On top of a patrol robot's head sits a ring of six microphones that must hear a speaker from any side, and this part houses it. The array is a 56 mm disc with its microphones on a 22 mm radius, 6 mm deep with its connector, and it is fitted from inside the head through a 62 mm hole. From the hole's centre the painted crown falls about 6 mm at 72 mm to either side and 10 mm at 55 mm to the rear, and rises about 3 mm towards a seam 59 mm ahead, which must stay free. The part is seen from all round, gets knocked in transport and carries no other load. Rooms are dry and dusty; 100 are needed yearly.

A visible, doubly curved shell of this size, 100 times a year, is a case for resin printing: the surface comes out smooth enough to paint with little sanding, and no tool is needed.

The cap is a low rounded dome with a 2.4 mm wall, about 150 mm wide and 110 mm deep at its foot. That covers the 62 mm hole amply and ends just behind the seam. Its lower edge is cut to the crown's own curve, with 0.15 mm left for glue, so it sits without a gap and needs no screws.

The top rises some 26 mm above the crown at the hole, and its flat inside takes the array. Six 2.5 mm ports on the 22 mm radius stand over the microphones. Since they face up, no side is favoured. But dust falls straight in, and through open ports it would land on the microphones, however small the ports are. So each port gets an acoustic mesh on the inside, 6 mm across and self-adhesive on both faces, with the 2.5 mm over the port free of glue. The meshes go in before the array, which then sticks to them and sits lower by their thickness, a few tenths of a millimetre. Dust that settles on them is taken out from above with a soft brush.

CAD program (build123d, mm):

```python
"""Head cap. z is the height above the robot's floor, and the front looks to -y; the centre of the crown's hole is at (0, 9, 1495.6)."""

import math
from functools import cache
from build123d import *

HEAD_Z = 1360
FACE_ROWS = [
    (-100, 125, 118, 116, 3.2, 4),
    (-97, 134, 125, 124, 3.1, 4),
    (-90, 141, 131, 131, 3, 4),
    (-79, 146, 135, 135, 3, 4),
    (-65, 148.3, 137.7, 137.3, 3, 4),
    (-50, 149.5, 139, 138.5, 3, 4),
    (-25, 151, 140.5, 140, 3, 4),
]
SKULL_ROWS = [
    (-75, 151, 140.5, 140, 3, 4),
    FACE_ROWS[-2],
    (-22, 148, 137.5, 137, 3, 4),
    (10, 145.5, 135.5, 135, 3, 3.9),
    (45, 140, 131, 131, 2.9, 3.6),
    (78, 126, 119, 120, 2.8, 3.3),
    (104, 105, 99, 100, 2.7, 3),
    (121, 78, 73, 74, 2.6, 2.7),
    (130, 45, 42, 42, 2.5, 2.5),
]
THIN_WALL = 2.4  # wall of the cap
BOND = 0.15  # glue line between cap and crown
CAP_ROWS = [(1478, 76, 57), (1492, 75, 56), (1504, 73, 54), (1514, 68, 49), (1520, 60, 41), (1522, 50, 31)]  # z, half width, half depth
CAP_Y = 9
UP = (0, 0, 1)
OUT = (1, 0, 0)
UNDER = (Align.CENTER, Align.CENTER, Align.MAX)


def facing(way, points):
    """Places at these points, with their z along way."""
    return [Location(Plane(p, x_dir=UP if way[0] else OUT, z_dir=way)) for p in points]


def level(z, points, way=UP):
    return facing(way, [(x, y, z) for x, y in points])


def polar(radius, *degrees):
    return [(radius * math.cos(math.radians(a)), radius * math.sin(math.radians(a))) for a in degrees or (45, 135, 225, 315)]


def holes(d, depth, places):
    with Locations(*places):
        Cylinder(d / 2, depth, align=UNDER, mode=Mode.SUBTRACT)


def blended(rows):
    """The rows with one more between each two, on curves that never overshoot them."""
    steps = [math.dist(a[:4], b[:4]) for a, b in zip(rows, rows[1:])]
    rates = [[(v - u) / h for u, v in zip(a, b)] for a, b, h in zip(rows, rows[1:], steps)]
    inner = [[2 * p * q / (p + q) if p * q > 0 else 0 for p, q in zip(a, b)] for a, b in zip(rates, rates[1:])]
    first, last = [[2 * p - q if abs(q) < 2 * abs(p) else 0 for p, q in zip(rates[k], inner[k])] for k in (0, -1)]
    slopes = [first, *inner, last]
    out = [rows[0]]
    for k, h in enumerate(steps):
        out += [[(a + b) / 2 + h * (p - q) / 8 for a, b, p, q in zip(rows[k], rows[k + 1], slopes[k], slopes[k + 1])], rows[k + 1]]
    return out


def squircle(degrees, fullness):
    """The point of a unit rounded square at that bearing: across, and ahead."""
    s, c = math.sin(math.radians(degrees)), math.cos(math.radians(degrees))
    r = (abs(s) ** fullness + abs(c) ** fullness) ** (-1 / fullness)
    return r * s, r * c


def skin(rows, point, bearings, axis, wall):
    """A smooth solid along axis through point(bearing, *row); with a wall, the room that lies so far inside it."""
    rows, closed, axis, wires = blended(rows), bearings[-1] - bearings[0] == 360, Vector(axis), []
    for k, row in enumerate(rows):
        before, after = rows[max(k - 1, 0)], rows[min(k + 1, len(rows) - 1)]
        end = (k == 0) - (k == len(rows) - 1)
        middle = (point(90, *row) + point(-90, *row)) / 2
        points = []
        for b in bearings[: -1 if closed else None]:
            here = point(b, *row)
            along = sum((v.normalized() for v in (point(b, *after) - here, here - point(b, *before)) if v.length), Vector())
            inward = (point(b + 0.1, *row) - point(b - 0.1, *row)).cross(along).normalized()
            inward *= math.copysign(1, inward.dot(middle - here))
            if end:
                inward += axis * (end - inward.dot(axis))
            points.append(here + inward * wall)
        curve = Edge.make_spline(points, periodic=closed, parameters=list(bearings))
        wires.append(Wire([curve] if closed else [curve, Edge.make_line(points[-1], points[0])]))
    return Solid.make_loft(wires)


@cache
def head_skin(side, wall=0):
    """Face (-1) or back (1) of the head, running on past the seam."""

    def point(bearing, y, half, above, below, full_above, full_below):
        across, up = squircle(bearing, full_above if abs(bearing) < 90 else full_below)
        return Vector(across * half, y, HEAD_Z + up * (above if up > 0 else below))

    return skin(FACE_ROWS if side < 0 else SKULL_ROWS, point, range(-180, 181, 10), (0, 1, 0), wall)


def cap_skin(wall=0):
    def point(bearing, z, half, deep):
        across, ahead = squircle(bearing, 2.4)
        return Vector(across * half, CAP_Y - ahead * deep, z)

    return skin(CAP_ROWS, point, range(-180, 181, 15), (0, 0, 1), wall)


with BuildPart() as cap:
    add(cap_skin())
    add(head_skin(1).translate((0, 0, BOND)), mode=Mode.SUBTRACT)
    add(cap_skin(THIN_WALL), mode=Mode.SUBTRACT)
    holes(2.5, 5, level(CAP_ROWS[-1][0], [(x, CAP_Y + y) for x, y in polar(22, *range(0, 360, 60))]))  # sound ports, each with an acoustic mesh stuck on inside

result = cap.part
```
